Vacuum valves, gauges and hoses are clamped to a process chamber and to its pump lines. This part is the connection on the fixed side.

- Sealing face, z = 0: KF25, 40 across, with a centring recess of 26.2 and a 15 degree flank for the standard clamp. The clamp reaches about 6 behind the face.
- Other end, 30 behind the face: on two of six places it enters a 28.2 hole in a stainless chamber wall 6 thick; on the other four it meets a pipe 28 outside and 24 inside, end to end.
- Leak-tight at 0.000001 mbar, with hydrogen and methane inside.
- The joint to wall or pipe is permanent.
- 60 pieces a year.

One part serves both places if its tube matches the pipes, so the tube is 28 outside with a bore of 24. It slips into the chamber's 28.2 hole and butts against a pipe without a step.

I turn it whole from 304L bar. A flange welded to a tube would add a seam to every vacuum joint, and sixty a year suit a bar lathe. The low carbon grade suits the permanent weld to wall or pipe.

- The rim is 3 thick at its edge, and the 15 degree flank runs from there down to the tube.
- The recess is 2.5 deep for the centring ring.
- The overall length is 30. On the chamber, 24 of it stands outside the wall. The clamp needs 6 of that, so about 18 stays free for the weld and for fingers.
- Tube and flank are turned first, then the sealing face and recess.

The part in build123d (millimetres):

```python
"""KF25 stub."""

import math
from build123d import *

KF = {16: (30, 17.2, 20, 16), 25: (40, 26.2, 28, 24)}
CHAMBER_R = 150
KF_FACE = 180


def outline(points, plane=Plane.XY, radius=0):
    with BuildSketch(plane, mode=Mode.PRIVATE) as sketch:
        with BuildLine():
            Polyline(*points, close=True)
        make_face()
        if radius:
            fillet(sketch.vertices(), radius)
    return sketch.sketch


def turned(*profile, place=Location(), mode=Mode.ADD):
    """Revolves (r, z) points about the z of a place."""
    plane = Plane(place)
    section = outline(profile, Plane(origin=plane.origin, x_dir=plane.x_dir, z_dir=-plane.y_dir))
    revolve(section, Axis(plane.origin, plane.z_dir), mode=mode)


def kf_flange(size, length, place=Location(), mode=Mode.ADD):
    """KF flange with its face on z = 0 of the place and its tube toward -z."""
    outside, recess, tube, bore = (d / 2 for d in KF[size])
    back = -3 - (outside - tube) * math.tan(math.radians(15))
    turned((bore, -2.5), (recess, -2.5), (recess, 0), (outside, 0), (outside, -3), (tube, back), (tube, -length), (bore, -length), place=place, mode=mode)


size = 25

with BuildPart() as stub:
    kf_flange(size, KF_FACE - CHAMBER_R)

result = stub.part
```
